- Clear housing of an inhalation trainer. Three balls in it must rise in turn at 600, 900 and 1200 cc/s total, by 80 mm or more, without blocking the breath.
- Datum: table z = 0, middle ball x = 0.
- Balls: 24, 24, 23 mm; 1.18, 1.18, 1.08 g; resting at x = -34, 0, 34 and z = 24.5, 24.5, 22.5.
- Base: plate at z = 8; 26.1 mm round seats up to z = 20.5, notched 17 mm wide from z = 17. Rear hooks, 5.5 mm wide, have ledges at z = 17.1 and reach 13.8 mm from each axis. Cheeks, 29.4 mm apart, end at z = 21; the leftmost has a 2 mm slot down to z = 17.8.
- Cover: 109.5 x 15 mm from x = -63.5, with a 0.7 x 1 mm tongue 0.75 mm inside its edge; airtight.
- Hose sleeve: soft, 12.2 mm bore with an 11.65 mm sealing ring 6 mm in; low at front left.
- Parked mouthpiece: 13.8 mm stem, 7 mm long, at right.
- Deep cores: 0.25° draft minimum.
- 200,000 yearly.

Bore and port sizes set the three thresholds, so one SAN injection moulding holds them all; SAN is clear and cheaper than polycarbonate.

The bores start at 25.6, 26.0 and 25.7 mm and are cored from below. They narrow upward by 0.25° a side, so a ball that lifts runs to the top. The first ball shuts its 10 mm port. Ribs 3 mm deep hold the others off ports of 5.1 and 5.2 mm, leaving 42 mm² for the breath.

Windows 17 x 4.5 mm admit air, and their rear sills take the base's hooks. A web reaches down to z = 18 into the slotted cheek, so the base fits one way.

A deck with a 1 mm groove takes the cover's tongue. From it a duct, cored from above, leads down to a 12 mm spigot at z = 24.5, low at the front left as asked. On the right, a braced fin carries an open 13.9 mm clip, crowned inside so that the stem can swivel.

The model, in CadQuery:

```python
"""Body."""

import cadquery as cq
import math

WALL, DRAFT, LEAD_IN = 1.6, 1, 0.3
FIT_DRAFT = 0.7  # push fits are 1:40 cones
PITCH = 34
TUBE_X = (-PITCH, 0, PITCH)
TUBE_D, ROOF_Z, SHOULDER_R = 29, 132, 4
CEILING_Z = ROOF_Z - WALL
BORE_DRAFT = 0.25  # the least that frees the polished cores; it closes the ring gap by 0.41 a side over a ball's travel
BORE_D, PORT_D = (25.6, 26, 25.7), (10, 5.1, 5.2)  # the balls rise at about 600, 900 and 1200 cc/s, and fall at 410, 490 and 770
SOCKET_D = 26.5  # takes the base's seat
STANDOFF_T, STANDOFF_H = 1, (0, 3, 3)  # the first ball shuts its port; ribs keep the other two off theirs
WINDOW_W, WINDOW_Z, WINDOW_H = 17, 17, 4.5  # air inlets
WEB_Z = WINDOW_Z + WINDOW_H
KEY_Z = 18  # the duct's web runs down into a slot in the first cheek, so the base fits one way only
MARK_Z, MARK_R, MARK_ARC, MARK_W, MARK_DEPTH = 103, 17, 70, 0.8, 0.35
DECK_X0, DECK_X1, DECK_W = -63.5, 46, 15
DECK_X, DECK_L = (DECK_X0 + DECK_X1) / 2, DECK_X1 - DECK_X0
GROOVE_W, GROOVE_H, GROOVE_WALL = 1, 1, 0.6  # takes the cover's tongue; its inner wall keeps the weld out of the air passage
COVER_WALL = GROOVE_W + 2 * GROOVE_WALL
DUCT_W, DUCT_DEPTH, DUCT_DRAFT = 11.5, DECK_W - 2 * (COVER_WALL - WALL), 0.5
DUCT_X = DECK_X0 + COVER_WALL - WALL + DUCT_W / 2
SPIGOT_D, SPIGOT_BORE, SPIGOT_L, SPIGOT_Z = 12, 9.4, 12, 24.5  # plain 12 mm hose connector
BOSS_D, BOSS_Y = 13.5, -10.5
RIB_X, RIB_T, RIB_R = 52.5, 1.8, 6
FIN_X, FIN_TOP_Z, FIN_DROP, FIN_DEPTH = 70.5, 70, 22, 6
BRACE_Z, BRACE_H = 46, 2
CLIP_X, CLIP_Z, CLIP_T, CLIP_WALL = 64, 16.5, 5, 1.8
CLIP_D, CLIP_WAY, CLIP_GAP, CLIP_CROWN = 13.9, -30, 146, 9  # bore; way and angle of its opening; crown
BASE_H = 8
SEAT_Z = 21


def post(place, d, length, draft, way=(0, 0, 1)):
    """A round post or hole that starts at place with diameter d and narrows by its draft."""
    end_r = d / 2 - length * math.tan(math.radians(draft))
    return cq.Workplane(obj=cq.Solid.makeCone(d / 2, end_r, length, cq.Vector(*place), cq.Vector(*way)))


def arc_slot(x, z, r, start, size, width):
    """The outline of a bent slot with round ends, on the XZ plane."""
    end, middle = start + size, start + size / 2

    def at(radius, angle, along=0):
        a = math.radians(angle)
        return (
            x + radius * math.cos(a) - along * math.sin(a),
            z + radius * math.sin(a) + along * math.cos(a),
        )

    outer, inner = r + width / 2, r - width / 2
    return (
        cq.Workplane("XZ")
        .moveTo(*at(outer, start))
        .threePointArc(at(outer, middle), at(outer, end))
        .threePointArc(at(r, end, width / 2), at(inner, end))
        .threePointArc(at(inner, middle), at(inner, start))
        .threePointArc(at(r, start, -width / 2), at(outer, start))
        .close()
    )


def bore(i):
    """The room in chamber i: socket, bore and roof port."""
    room = post((0, 0, SEAT_Z), BORE_D[i], CEILING_Z - SEAT_Z, BORE_DRAFT)
    room = room.edges(">Z").fillet(SHOULDER_R - WALL)
    room = room.union(post((0, 0, BASE_H), SOCKET_D, SEAT_Z - BASE_H, FIT_DRAFT))
    top = cq.Workplane("XY", origin=(0, 0, CEILING_Z - STANDOFF_H[i]))
    if STANDOFF_H[i]:
        room = room.cut(top.box(TUBE_D, STANDOFF_T, STANDOFF_H[i], centered=(True, True, False)))
    room = room.union(top.circle(PORT_D[i] / 2).extrude(STANDOFF_H[i] + WALL))
    return room.translate((TUBE_X[i], 0, 0))


def duct_room():
    """The passage from the deck down to the spigot, blind at its foot"""
    return (
        cq.Workplane("XY", origin=(DUCT_X, 0, ROOF_Z))
        .rect(DUCT_W - 2 * WALL, DUCT_DEPTH - 2 * WALL)
        .extrude(SPIGOT_Z - ROOF_Z, taper=DUCT_DRAFT)
    )


def spigot_room():
    """The spigot's bore, which runs into the duct."""
    tip_y = BOSS_Y - SPIGOT_L
    return post((DUCT_X, tip_y, SPIGOT_Z), SPIGOT_BORE, DUCT_DEPTH / 2 - WALL - tip_y, DUCT_DRAFT, (0, 1, 0))


def tube():
    """The outside of one chamber, with its inlet windows and its mark."""
    shape = post((0, 0, BASE_H), TUBE_D, ROOF_Z - BASE_H, BORE_DRAFT).edges(">Z").fillet(SHOULDER_R)
    window = cq.Workplane("XY", origin=(0, 0, WINDOW_Z)).box(
        WINDOW_W, TUBE_D + 1, WINDOW_H, centered=(True, True, False)
    )
    mark = (
        arc_slot(0, MARK_Z + MARK_R, MARK_R, -90 - MARK_ARC / 2, MARK_ARC, MARK_W)
        .extrude(TUBE_D)
        .cut(post((0, 0, BASE_H), TUBE_D - 2 * MARK_DEPTH, ROOF_Z - BASE_H, BORE_DRAFT))
    )
    return shape.cut(window).cut(mark)


def seam(inset, width):
    """A band round the joint of deck and cover, inset from their edge."""
    inner = inset + width
    return (
        cq.Sketch()
        .rect(DECK_L - 2 * inset, DECK_W - 2 * inset)
        .rect(DECK_L - 2 * inner, DECK_W - 2 * inner, mode="s")
    )


def duct_outline(inset):
    """The corners of the duct's section, whose sides lean by the draft, inset from its widest."""
    lean = math.radians(DRAFT)
    x, y = DUCT_W / 2 - inset / math.cos(lean), DUCT_DEPTH / 2 - inset
    end_x = x - y * math.tan(lean)
    return [(x, 0), (end_x, y), (-end_x, y), (-x, 0), (-end_x, -y), (end_x, -y)]


def body_outside():
    """The body before its cores: tubes, webs, deck, duct, spigot, fin and clip."""
    fin_x = PITCH + TUBE_D / 2 - 1  # just inside the last tube's wall
    # Webs from the duct to the last tube
    body = (
        cq.Workplane("XZ")
        .polyline([(DUCT_X, KEY_Z), (-PITCH, KEY_Z), (-PITCH, WEB_Z), (PITCH, WEB_Z), (PITCH, ROOF_Z), (DUCT_X, ROOF_Z)])
        .close()
        .extrude(WALL / 2, both=True)
    )
    for x in TUBE_X:
        body = body.union(tube().translate((x, 0, 0)))
    # Deck, with a flat rim that is grooved for the cover's tongue
    deck = (
        cq.Workplane("XZ", origin=(DECK_X, 0, CEILING_Z))
        .rect(DECK_L, WALL + 2 * GROOVE_H, centered=(True, False))
        .extrude(DECK_W / 2, both=True, taper=DRAFT)
    )
    above = cq.Workplane("XY", origin=(DECK_X, 0, ROOF_Z + GROOVE_H)).box(
        DECK_L + 2, DECK_W + 2, 2 * GROOVE_H, centered=(True, True, False)
    )
    groove = (
        cq.Workplane("XY", origin=(DECK_X, 0, ROOF_Z))
        .placeSketch(seam(GROOVE_WALL, GROOVE_W).rect(DECK_L - 2 * COVER_WALL, DECK_W - 2 * COVER_WALL))
        .extrude(GROOVE_H)
    )
    body = body.union(deck.cut(above).cut(groove))
    # Duct, its round foot and the spigot
    duct_l = CEILING_Z + 1 - SPIGOT_Z
    duct = (
        cq.Workplane("XY", origin=(DUCT_X, 0, CEILING_Z + 1))
        .polyline(duct_outline(0))
        .close()
        .workplane(offset=-duct_l)
        .polyline(duct_outline(duct_l * math.tan(math.radians(DUCT_DRAFT))))
        .close()
        .loft(ruled=True)
    )
    spigot = post((DUCT_X, BOSS_Y, SPIGOT_Z), SPIGOT_D, SPIGOT_L, FIT_DRAFT, (0, -1, 0))
    body = (
        body.union(duct)
        .union(post((DUCT_X, 0, SPIGOT_Z), BOSS_D, DUCT_DEPTH / 2, DRAFT, (0, 1, 0)))
        .union(post((DUCT_X, 0, SPIGOT_Z), BOSS_D, -BOSS_Y, DRAFT, (0, -1, 0)))
        .union(spigot.faces("<Y").edges().chamfer(LEAD_IN))
    )
    # Rib down the last tube
    rib = (
        cq.Workplane("XZ")
        .moveTo(PITCH, FIN_TOP_Z)
        .lineTo(RIB_X, FIN_TOP_Z - FIN_DEPTH)
        .lineTo(RIB_X, ROOF_Z - RIB_R)
        .tangentArcPoint((RIB_X - RIB_R, ROOF_Z), relative=False)
        .lineTo(PITCH, ROOF_Z)
        .close()
        .extrude(RIB_T / 2, both=True)
    )
    # Fin: a web in a frame with a diagonal brace
    fin = [(fin_x, WEB_Z), (FIN_X, WEB_Z), (FIN_X, FIN_TOP_Z - FIN_DROP), (fin_x, FIN_TOP_Z)]
    web = cq.Workplane("XZ").polyline(fin).close().extrude(WALL / 2, both=True)
    opening = (
        cq.Workplane("XZ")
        .polyline(fin)
        .close()
        .offset2D(-WALL, "intersection")
        .extrude(FIN_DEPTH, both=True)
    )
    frame = cq.Workplane("XZ").polyline(fin).close().extrude(FIN_DEPTH / 2, both=True).cut(opening)
    brace = (
        cq.Workplane("XZ")
        .polyline([
            (fin_x, BRACE_Z),
            (FIN_X, BRACE_Z - FIN_DROP),
            (FIN_X, BRACE_Z - FIN_DROP + BRACE_H),
            (fin_x, BRACE_Z + BRACE_H),
        ])
        .close()
        .extrude(FIN_DEPTH / 2, both=True)
    )
    body = body.union(rib).union(web).union(frame).union(brace)
    # Clip with round tips, crowned inside so that the mouthpiece's stem can swivel
    clip = arc_slot(
        CLIP_X, CLIP_Z, (CLIP_D + WALL) / 2, CLIP_WAY + CLIP_GAP / 2, 360 - CLIP_GAP, CLIP_WALL
    ).extrude(CLIP_T / 2, both=True)
    body = body.union(clip)
    for side in (-1, 1):
        body = body.cut(post((CLIP_X, 0, CLIP_Z), CLIP_D, FIN_DEPTH, -CLIP_CROWN, (0, side, 0)))
    return body


body = body_outside()
for room in (bore(0), bore(1), bore(2), duct_room(), spigot_room()):
    body = body.cut(room)

result = body
```
